Both legs of a striding toy robot hang from one part inside its pelvis. Measure from the hip shaft's axis at mid-width: x sideways, y up, z forward.

It must:
- hold two Ø4.5 steel shafts, each knurled from x = 8 to 12, that run across the robot, at z = 0 and z = 10, both at y = 0, so that neither turns nor creeps;
- carry a rocker centred at z = −8.5, 3 thick, with a Ø6.7 bore, free to turn about the z axis and kept on by a 2.2 × 6.5 tapping screw with a Ø8 washer head;
- sit on two Ø4.4 torso bosses at x ±8, y 8.5, whose ends face backward at z = −4.9;
- fit between torso ribs at y = ±4.6, which reach back to z = −3.5, and inside a pelvis 30 wide at z = 0, which narrows to about 25 at z = 13.6 and is free to z = 15.

Worst load: 30 N on a sole puts about 390 N on each shaft, up on one and down on the other, centred at x = 24. The torso's side walls back the shafts only after about 0.8 of play at z = 0 and 0.2 at z = 10. Indoor use, 100,000 a year.

Long levers on short seats are the problem, so the seats lie at the block's two ends. The block is 24 wide, with a solid 4 mm wall at each end. Each shaft sits in two bores of Ø4.47, a press fit on Ø4.5. ABS relaxes in time, so it is the knurl, in one end wall, that keeps the shaft from turning and creeping.

With no help from the torso, the nearer wall takes 390 × 34 / 20 = 663 N. On 4.5 × 4 mm that is 37 MPa, against about 45 for ABS. It is close, and has to be tested.

ABS is cheap to mould, and side slides core the bores. Between the end walls the block is a box open to the front, with 1.7 walls, so no thick lump sinks.

A 1.7 web rises behind the torso's bosses and takes two screws through Ø2.5 holes. At the back stands a Ø6.4 pivot, 3.6 long: the rocker's 3, 0.4 ahead of it, of which a Ø7.8 shoulder fills 0.3, and 0.2 of play under its screw. A rib inside the box backs it.

The part in CadQuery (millimetres):

```python
"""Pelvis block. Carries the hip shaft, the link shaft 10 ahead of it and the rocker's pivot.

The axes point as in the brief, but the hip shaft's axis lies at Y = 131, Z = 4.
"""

import math
import cadquery as cq

WALL = 1.7
DRAFT = 1.5
CORE_DRAFT = 0.6
PILOT_D = 1.75
CLEAR_D = 2.5
HIP = (-4, 131)
LINK_AHEAD = 10
SHAFT_D = 4.5
ROCKER_BEHIND = 8.5
ROCKER_T = 3
ROCKER_PIVOT_D = 6.4
BLOCK_W, BLOCK_H, BLOCK_SIDE, BLOCK_SCREWS = 24, 9, 4, [(-8, 139.5), (8, 139.5)]


def tan(degrees):
    return math.tan(math.radians(degrees))


def turned(profile):
    """A profile (radius, along) revolved about the rocker pivot's axis."""
    return cq.Workplane("XZ", origin=(0, HIP[1], 0)).polyline(profile).close().revolve(360, (0, 0), (0, 1))


def pilot(z0, z1):
    lead_in = [(0, z0 - 1), (PILOT_D / 2 + 0.3, z0 - 1), (PILOT_D / 2 + 0.3, z0), (PILOT_D / 2, z0 + 0.4), (PILOT_D / 2 - (z1 - z0 - 0.4) * tan(CORE_DRAFT), z1), (0, z1)]
    return turned(lead_in)


BLOCK_Z = -HIP[0] - ROCKER_BEHIND + ROCKER_T / 2 + 0.4  # the back of the pelvis block's web
LINK_TOP = (HIP[0] - LINK_AHEAD, HIP[1])


def shaft_holes():
    """The pelvis block's four shaft seats, drawn out sideways."""
    return (
        cq.Workplane("YZ")
        .pushPoints([(HIP[1], -HIP[0]), (LINK_TOP[1], -LINK_TOP[0])])
        .circle(SHAFT_D / 2 - 0.015)
        .extrude(BLOCK_W / 2 + 1, both=True)
    )


def pelvis_block_blank():
    x, y1, front = BLOCK_W / 2, HIP[1] + BLOCK_H / 2, -LINK_TOP[0] + 3.6
    pivot, top = BLOCK_Z - 0.4 - ROCKER_T - 0.2, BLOCK_SCREWS[0][1] + 3

    body = (
        cq.Workplane("XY", origin=(0, HIP[1], BLOCK_Z))
        .placeSketch(cq.Sketch().rect(BLOCK_W, BLOCK_H).vertices().fillet(2))
        .extrude(front - BLOCK_Z, taper=CORE_DRAFT)
    )
    pocket = (
        cq.Workplane("XY", origin=(0, HIP[1], front))
        .placeSketch(cq.Sketch().rect(BLOCK_W - 2 * BLOCK_SIDE, BLOCK_H - 2 * WALL).vertices().fillet(0.6))
        .extrude(-(front - BLOCK_Z - WALL), taper=CORE_DRAFT)
    )
    flange_corners = [(-x + 1.5, y1 - 1), (x - 1.5, y1 - 1), (x - 1, top), (-x + 1, top), (-x + 1.5, y1 - 1)]
    flange = (
        cq.Workplane("XY", origin=(0, 0, BLOCK_Z))
        .placeSketch(cq.Sketch().polygon(flange_corners).vertices(">Y").fillet(2))
        .extrude(WALL, taper=DRAFT)
    )

    r, collar_r, collar_z = ROCKER_PIVOT_D / 2, ROCKER_PIVOT_D / 2 + 0.7, BLOCK_Z - 0.3
    rocker_pivot = turned([
        (0, pivot),
        (r, pivot),
        (r + (collar_z - pivot) * tan(CORE_DRAFT), collar_z),
        (collar_r, collar_z),
        (collar_r + (BLOCK_Z - collar_z) * tan(CORE_DRAFT), BLOCK_Z),
        (0, BLOCK_Z),
    ])
    rib = (
        cq.Workplane("XY", origin=(0, HIP[1], BLOCK_Z + 1))
        .rect(4.4, BLOCK_H - 2)
        .extrude(1.6 - (BLOCK_Z + 1), taper=CORE_DRAFT)
    )
    screw_holes = cq.Workplane("XY", origin=(0, 0, -5)).pushPoints(BLOCK_SCREWS).circle(CLEAR_D / 2).extrude(5)

    return (
        body.cut(pocket)
        .union(flange)
        .union(rocker_pivot)
        .union(rib)
        .cut(screw_holes)
        .cut(pilot(pivot, 2))
    )


result = pelvis_block_blank().cut(shaft_holes())
```
